The blind end of a 20 mm bore hydraulic cylinder needs a closure that passes the thrust to a load cell. Its data are the cylinder's axis and its own outer face. The 25 mm barrel ends 17 mm in, with an end face of 112 mm² and an O-ring groove 2.5 to 4.5 mm from that end. Four M4 ties on a 24 mm square clamp it with 18 kN in all, and the cell's M8 stud enters the outer face by 8 mm. A port piece seals on a flat 16 mm from the axis: its 3.5 mm oil hole is 12.5 mm in, and its M3 screws are 7.2 mm to each side, 4 and 12.5 mm in. The piston stops here on a 13 mm boss. Pressure peaks at 230 bar; 12 a year.

One block, 32 × 32 × 26 mm, does it all. It is milled from 7075-T6, since the barrel presses on the seat's floor with 18 kN / 112 mm², about 160 MPa.

The seat is bored 9 mm deep with a flat floor, so that the whole end face bears and the O-ring is well inside. A short ramp at its mouth squeezes the ring in without cutting it.

Oil has to reach the bore past the stud's hole. A 4 mm drilling from the seat's floor meets the side port 7.4 mm off the axis. There it lies mostly outside the piston's boss, so the boss doesn't close it, and 2 mm of metal remains to the stud's tapping hole. That hole's tip stays 2.8 mm below the seat's floor.

The tie holes take up to 13 mm of screw, over three diameters, because their threads are in aluminium.

CAD program (FreeCAD, mm):

```python
"""Cylinder cap. Its outer face is z = 0."""

import math
import FreeCAD as App
import Part
from FreeCAD import Vector

SCREW = {3: (5.5, 2.5, 0.5, 3.4), 4: (7, 3, 0.7, 4.5), 5: (8.5, 4, 0.8, 5.5), 6: (10, 5, 1, 6.6), 8: (13, 6, 1.25, 9)}
POINT = math.tan(math.radians(31))  # height of a 118 degree drill point, by its radius
BARREL_D = 25
BLOCK_W = 32
TIE_PITCH = 24
END_CAP_L = 26
CAP_SEAT = 9
TIE_REACH = 13
SEAT_RAMP = (0.7, 1.2)
CAP_PORT = 12.5
PORT_D = 3.5
FOOT_SCREWS = [(x, z) for x in (-7.2, 7.2) for z in (0, 8.5)]
CELL_STUDS = (16, 8)
Y = Vector(0, 1, 0)
Z = Vector(0, 0, 1)


def thread_of(size):
    """Major diameter, pitch and tap drill."""
    return size, SCREW[size][2], round(size - SCREW[size][2] + 0.01, 1)


def drill(shape, places, d, depth):
    """A blind hole that ends in the drill's point."""
    for point, outward in places:
        inward = outward * -1
        hole = Part.makeCylinder(d / 2, depth, point, inward)
        tip = Part.makeCone(d / 2, 0, POINT * d / 2, point + inward * depth, inward)
        shape = shape.cut(hole.fuse(tip))
    return shape


def tap(shape, places, size, reach):
    """A blind thread for a screw that goes in by reach."""
    d, pitch, core = thread_of(size)
    length = round(reach + 1.6 * pitch, 1)
    for point, outward in places:
        shape = shape.cut(Part.makeCylinder(d / 2, length, point, outward * -1))
    return drill(shape, places, core, round(reach + 3.4 * pitch, 1))


def both(half):
    return (-half, half)


def along_y(y, points, outward=1):
    """Places on a face that looks along y, from (x, z) points."""
    return [(Vector(x, y, z), Y * outward) for x, z in points]


def grid(pitch_u, pitch_v, u=0, v=0):
    return [(u + a, v + b) for a in both(pitch_u / 2) for b in both(pitch_v / 2)]


def cylinder_port(shape, z, way):
    """The four screws of a valve block or foot, which lie toward way from the oil port at z."""
    return tap(shape, along_y(-BLOCK_W / 2, [(x, z + way * d) for x, d in FOOT_SCREWS], -1), 3, 4)


def barrel_seat(shape, z, depth):
    """The barrel's whole end face bears on its floor, and its mouth is a ramp for the O-ring."""
    r, (wide, long) = BARREL_D / 2, SEAT_RAMP
    bore = Part.makeCylinder(r, depth - long, Vector(0, 0, z - depth))
    ramp = Part.makeCone(r, r + wide, long, Vector(0, 0, z - long))
    return shape.cut(bore.fuse(ramp))


oil = -7.4
cap = Part.makeBox(BLOCK_W, BLOCK_W, END_CAP_L, Vector(-BLOCK_W / 2, -BLOCK_W / 2, 0))
cap = cap.makeChamfer(0.4, [e for e in cap.Edges if e.BoundBox.ZLength > END_CAP_L / 2])
cap = barrel_seat(cap, END_CAP_L, CAP_SEAT)
cap = drill(cap, [(Vector(0, oil, END_CAP_L), Z)], PORT_D + 0.5, END_CAP_L - CAP_PORT + 2)
cap = drill(cap, along_y(-BLOCK_W / 2, [(0, CAP_PORT)], -1), PORT_D, BLOCK_W / 2 + oil)
cap = tap(cap, [(Vector(x, y, END_CAP_L), Z) for x, y in grid(TIE_PITCH, TIE_PITCH)], 4, TIE_REACH)
cap = tap(cap, [(Vector(0, 0, 0), Z * -1)], 8, CELL_STUDS[1])
cap = cylinder_port(cap, CAP_PORT, -1)

result = cap.removeSplitter()
Part.show(result)
```
